Customers bolt their payload to this part, the moving top of a covered linear stage. Origin: the centre of the carriage's top face, y along the travel.

- The carriage is flat between two end ribs at y = ±44 to ±50. Cover strips on the ribs, 84 mm wide, reach z = 4.15. The carriage has M4 threads at x = ±38, y = 0 and ±25, and 3 mm dowels standing 4 mm up at (−36, −10) and (36, 10).
- The body's rim has an opening 90 mm wide; its top is at z = 6.
- Customers need M6 threads on 50 and 75 mm squares and at y = 0 and ±25 on the centreline, plus M4 on a 41 mm square.
- Screws with 10 mm heads must pass at (±25, 0).

Load: 250 N anywhere on top. Dust and dropped parts must not get past it. Height limit z = 15, width limit 110 mm. 300 a year.

6061-T6, milled from both sides and anodised. The underside is cut first; its 87.5 mm square boss then serves to hold the piece while the top is cut.

The boss fits between the carriage's ribs with 0.25 mm at each end and passes the rim's opening with 1.25 mm a side. At 9 mm thick it gives the M6 threads one and a half diameters.

Above it the top spreads to 100 × 100 mm. Its edge is 2 mm thick and runs 1 mm over the rim. With 250 N on the 6.25 mm side overhang, spread over 20 mm, the edge sees about 117 MPa, under half of yield. A skirt 99 mm long reaches down to z = 4.5, which is 0.35 mm above the strips and 1.5 mm below the rim's top, so debris has no straight way round the edge.

Six M4 cap heads sink 4.5 mm. Two holes let the mounting screws through; debris can enter there unless covered, and even an M6 cap screw falls through. So each is closed by a rubber plug 13 mm across and 6 mm long, pressed in from above and picked out to reach the screws. The hole is 12.5 mm wide for the upper 7 mm; squeezed into it the plug grows to 6.5 mm long and lies 0.5 mm below the top. The last 2 mm narrow to 11 mm, a step that keeps the plug from being pushed through into the stage and still passes the 10 mm heads with 0.5 mm a side.

CAD program (OpenSCAD, mm):

```openscad
// Table. The origin is the centre of its top face, 9 mm above the carriage's top face; z points up.

$fn = 96;

CLEARANCE_M4 = 4.5;
COUNTERBORE_M4 = 8;
COUNTERBORE_M6 = 11;
DOWEL_SLIP = 3.03;
DOWEL_DRILL = 2.8;
REAMER_ROOM = 0.6;
LEAD_IN = 0.4;
EDGE_BREAK = 0.3;
TABLE = 100;
MOUNT_X = 25;
TABLE_EDGE = 2;
SKIRT_L = 99;  // at its ends it reaches down into the opening, over the bellows strips
SKIRT_T = 4.5;
TABLE_T = 9;
TABLE_BOSS = 87.5;
TABLE_GRID = 25;
TABLE_M6 = concat(
    grid(both(1.5 * TABLE_GRID), both(1.5 * TABLE_GRID)),
    grid(both(TABLE_GRID), both(TABLE_GRID)),
    grid([0], [-TABLE_GRID, 0, TABLE_GRID])
);
TABLE_M4 = grid(both(20.5), both(20.5));
TABLE_SCREWS = grid(both(38), [-TABLE_GRID, 0, TABLE_GRID]);
TABLE_SINK = 4.5;
ACCESS_HOLES = grid(both(MOUNT_X), [0]);
ACCESS_D = 12.5;
ACCESS_PLUG_DEPTH = 7;  // a rubber plug, 13 across and 6 long, sits on a step that the M6 heads pass
TABLE_DOWELS = [[-36, -10], [36, 10]];
TABLE_DOWEL_DEPTH = 5;
eps = 0.01;

function grid(xs, ys) = [for (x = xs, y = ys) [x, y]];
function both(value) = [-value, value];

module at(places) {
    for (p = places) translate(p) children();
}

// A box with its top face centred on the origin.
module slab(x, y, z) {
    translate([-x / 2, -y / 2, -z]) cube([x, y, z]);
}

// A square slab with the edges of its top face chamfered.
module chamfered_slab(side, z, c) {
    hull() {
        slab(side - 2 * c, side - 2 * c, z);
        translate([0, 0, -c]) slab(side, side, z - c);
    }
}

module hole(d, depth, lead_in = 0) {
    translate([0, 0, -depth]) cylinder(d = d, h = depth + eps);
    if (lead_in > 0)
        translate([0, 0, -lead_in])
            cylinder(r1 = d / 2, r2 = d / 2 + lead_in + eps, h = lead_in + eps);
}

module through(d) {
    hole(d, TABLE_T + eps);
}

module reamed(d, depth) {
    hole(d, depth, EDGE_BREAK);
    hole(DOWEL_DRILL, depth + REAMER_ROOM);
}

difference() {
    union() {
        chamfered_slab(TABLE, TABLE_EDGE, EDGE_BREAK);
        slab(TABLE_BOSS, SKIRT_L, SKIRT_T);
        translate([0, 0, -TABLE_T]) mirror([0, 0, 1])
            chamfered_slab(TABLE_BOSS, TABLE_T, LEAD_IN);
    }
    at(TABLE_M6) through(6);
    at(TABLE_M4) through(4);
    at(ACCESS_HOLES) {
        through(COUNTERBORE_M6);
        hole(ACCESS_D, ACCESS_PLUG_DEPTH);
    }
    at(TABLE_SCREWS) {
        through(CLEARANCE_M4);
        hole(COUNTERBORE_M4, TABLE_SINK);
    }
    // Dowel holes, from the bottom face up.
    translate([0, 0, -TABLE_T]) mirror([0, 0, 1])
        at(TABLE_DOWELS) reamed(DOWEL_SLIP, TABLE_DOWEL_DEPTH);
}
```
